We need the pressure housing for a small vane actuator, 1,500 a year. Datum: shaft axis, z = 0 on the block that carries the actuator.

A front cover with a 47.94 mm flange fills z 0 to 3; an O-ring 35.5 × 1 in its rear face seals against the housing. The vane and its seals need a chamber 33 in diameter from z 3 to 28.5; the seals enter from the front, with their leading ends up to 33.6 mm across. Behind it come an O-ring 13 × 2 and a 16 × 5 bearing starting at z 31.7. Two 4 mm dowels at x ±13 reach z 34. Three M4 × 40 low-head bolts on a 43 circle at 30, 150 and 270° must reach z −7.

The host plate meets z 38.5: 16 mm bore, 2 deep, and M5 screws on a 43 circle at 90, 210 and 330°. Two M5 air fittings face −y, one each side of a stopper there. Air is 0.6 MPa with condensate. A stroke moves 3.6 cm³ and may take 167 ms, but must stay slow without outside throttles.

The chamber, seal recess and bearing seat must share one axis, so I turn this as a cup from 6061 and bore them in one chucking. Anodising protects it from condensate.

The outside is 50 mm. A skirt with a 1 mm wall centres the cover's flange and ends 0.1 mm above the block, so all the bolt force goes through the flange. The chamber mouth opens by a cone to 34 mm, wider than the seals' leading ends.

Notches 5.5 mm deep put the bolt heads at z 33, giving the required reach and keeping them below the host plate. The dowel holes are reamed 6 mm deep from the chamber.

The 16 mm boss is 1.7 mm high, which leaves 0.3 mm to the floor of the host's bore. At the bore's full depth of 2 mm it would have no clearance there and could hold the plate off the rear face.

The ports sit 25 degrees either side of −y, with their axes level with the chamber's end wall. Each drilling is therefore 1.1 mm lower, to enter the chamber. At 0.8 mm it acts as a fixed throttle: I estimate 80 ms a stroke at 0.6 MPa, still to be tested.

The part in build123d (millimetres):

```python
"""Rear housing. The cup that holds the chamber. Origin: on its axis, level with the block's shoulder."""

import math
from build123d import *

PITCH = {2: 0.4, 4: 0.7, 5: 0.8}  # ISO metric coarse
RUN_OUT = 2  # pitches of drilled hole under a blind thread
REAM_STOCK, REAM_RUN_OUT = 0.2, 0.6
LEAD = 0.3
CLOSE_SLIP = 0.02
PAD_H = 2
JAW_PIN_OUT = 4
BLOCK_H = 29.5
MOUNT_THREAD, MOUNT_DEPTH = 5, 10
HOUSING_D, HOUSING_H = 50, 38.5
BOSS_D, BOSS_H = 16, 1.7  # 16 h9; stays 0.3 clear of the floor of the host's bore
BOLT_CIRCLE, BOLT_ANGLES, MOUNT_ANGLES = 43, (30, 150, 270), (90, 210, 330)
NOTCH_W, NOTCH_DEPTH = 8, 5.5
BOLT_HOLE_D = 4.5
PORT_THREAD, PORT_Z, PORT_ANGLES = 5, HOUSING_H - 10, (270 + 25, 270 - 25)  # M5 x 0.8 air ports, sealed on the thread: opening, closing
PORT_DEPTH, AIRWAY_D, AIRWAY_DROP = 4.8, 0.8, 1.1  # each airway is a fixed throttle, which limits the vane's speed if the host's throttles are open or missing
BORE_D, CHAMBER_H = 33, 25.5
BORE_FLARE, BORE_LEAD = 0.5, 1.5  # a cone of 18 degrees eases the seals in; their front corners follow it
FLANGE_D = 48
FLANGE_H = 3
SKIRT_GAP = 0.1  # the rear half's skirt centres the flange and stays clear of the block
SHAFT_HOLE_D = 13.5
SEAL_ROOM_D = 16.6
SEAL_ROOM_H = 3.2
SEAL_MOUTH_D, SEAL_LEAD = 17.5, 1.2
BEARING_D = 16
BEARING_W = 5
BEARING_RELIEF = 0.6
SEAT_FIT = 0.02
END_FLOAT = 0.05
HUB_D = 19
DOWEL_D, DOWEL_L, DOWEL_R, DOWEL_ANGLES = 4, 35, (BORE_D + HUB_D) / 4, (180, 0)  # ISO 8734 4 m6 x 35, in reamed holes of both halves
DOWEL_SEAT = 4
DOWEL_REAR_DEPTH = DOWEL_L - DOWEL_SEAT - CHAMBER_H + 0.5
FACE_Z = JAW_PIN_OUT + PAD_H
SHOULDER_Z = FACE_Z + BLOCK_H
CHAMBER_Z = SHOULDER_Z + FLANGE_H + CHAMBER_H / 2


def polar(radius, angle):
    return radius * math.cos(math.radians(angle)), radius * math.sin(math.radians(angle))


BOLT_SPOTS = [polar(BOLT_CIRCLE / 2, angle) for angle in BOLT_ANGLES]
MOUNT_SPOTS = [polar(BOLT_CIRCLE / 2, angle) for angle in MOUNT_ANGLES]
DOWEL_SPOTS = [polar(DOWEL_R, angle) for angle in DOWEL_ANGLES]


def side_plane(angle, distance, z):
    """An upright face that looks along the angle."""
    return Plane((*polar(distance, angle), z), x_dir=(*polar(1, angle + 90), 0), z_dir=(*polar(1, angle), 0))


def drilled_depth(size, thread_depth):
    return thread_depth + RUN_OUT * PITCH[size]


def tapped_hole(size, depth):
    Hole(size / 2, depth)
    Hole((size - PITCH[size]) / 2, drilled_depth(size, depth))


def reamed_hole(d, depth, lead=LEAD):
    CounterSinkHole(d / 2, d / 2 + lead, depth, 90)
    Hole(round(d - REAM_STOCK, 1) / 2, depth + REAM_RUN_OUT)


def half_section(points):
    """The section of a turned piece, from (radius, z) points."""
    with BuildSketch(Plane.XZ) as section:
        Polygon(*points, align=None)
    return section.sketch


def bearing_pocket(wall_z, way):
    """Seal recess and bearing seat in an end wall of the chamber, as (radius, z) points from the wall inward."""
    seat, floor = BEARING_D + SEAT_FIT, SEAL_ROOM_H + BEARING_W + END_FLOAT
    steps = [(SEAL_MOUTH_D, 0), (SEAL_ROOM_D, SEAL_LEAD), (SEAL_ROOM_D, SEAL_ROOM_H + END_FLOAT), (seat, SEAL_ROOM_H + END_FLOAT + LEAD), (seat, floor), (SHAFT_HOLE_D, floor)]
    return [(d / 2, wall_z + way * depth) for d, depth in steps]


def bore_line(beyond=0):
    """The chamber's wall with its lead-in, as (radius, z) points about its middle; a seal stands so far beyond it all round."""
    radius, end = BORE_D / 2 + beyond, CHAMBER_H / 2 + beyond
    return [(radius + BORE_FLARE * (1 + beyond / BORE_LEAD), -end), (radius, BORE_LEAD - CHAMBER_H / 2), (radius, end)]


REAR_BORE = [(FLANGE_D / 2 + LEAD, SKIRT_GAP), (FLANGE_D / 2, SKIRT_GAP + LEAD), (FLANGE_D / 2, FLANGE_H),
             *((r, z + CHAMBER_Z - SHOULDER_Z) for r, z in bore_line()), *bearing_pocket(FLANGE_H + CHAMBER_H, 1)]
REAR_FLOOR = REAR_BORE[-1][1] + BEARING_RELIEF

with BuildPart() as housing:
    with BuildSketch(Plane.XY.offset(SKIRT_GAP)):
        Circle(HOUSING_D / 2)
    extrude(amount=HOUSING_H - SKIRT_GAP)
    rear = Plane.XY.offset(HOUSING_H)
    with BuildSketch(rear):
        Circle(BOSS_D / 2)
    extrude(amount=BOSS_H)
    revolve(half_section([(0, SKIRT_GAP), *REAR_BORE, (SHAFT_HOLE_D / 2, REAR_FLOOR), (0, REAR_FLOOR)]), Axis.Z, mode=Mode.SUBTRACT)
    # bolt notches, open to the rim
    with BuildSketch(rear):
        with PolarLocations((BOLT_CIRCLE + NOTCH_W) / 2, len(BOLT_ANGLES), BOLT_ANGLES[0]):
            SlotCenterToCenter(NOTCH_W, NOTCH_W)
    extrude(amount=-NOTCH_DEPTH, mode=Mode.SUBTRACT)
    with Locations(*BOLT_SPOTS):
        Hole(BOLT_HOLE_D / 2)
    with Locations(rear), Locations(*MOUNT_SPOTS):
        tapped_hole(MOUNT_THREAD, MOUNT_DEPTH)
    with Locations(Plane.XY.offset(FLANGE_H + CHAMBER_H)), Locations(*DOWEL_SPOTS), Locations(Rot(180, 0, 0)):
        reamed_hole(DOWEL_D + CLOSE_SLIP, DOWEL_REAR_DEPTH)
    # ports, each with a drilling into its side of the chamber
    with Locations(*[side_plane(angle, HOUSING_D / 2, PORT_Z) for angle in PORT_ANGLES]):
        tapped_hole(PORT_THREAD, PORT_DEPTH)
        with Locations((0, -AIRWAY_DROP)):
            Hole(AIRWAY_D / 2, (HOUSING_D - BORE_D) / 2 + 1)

result = housing.part
```
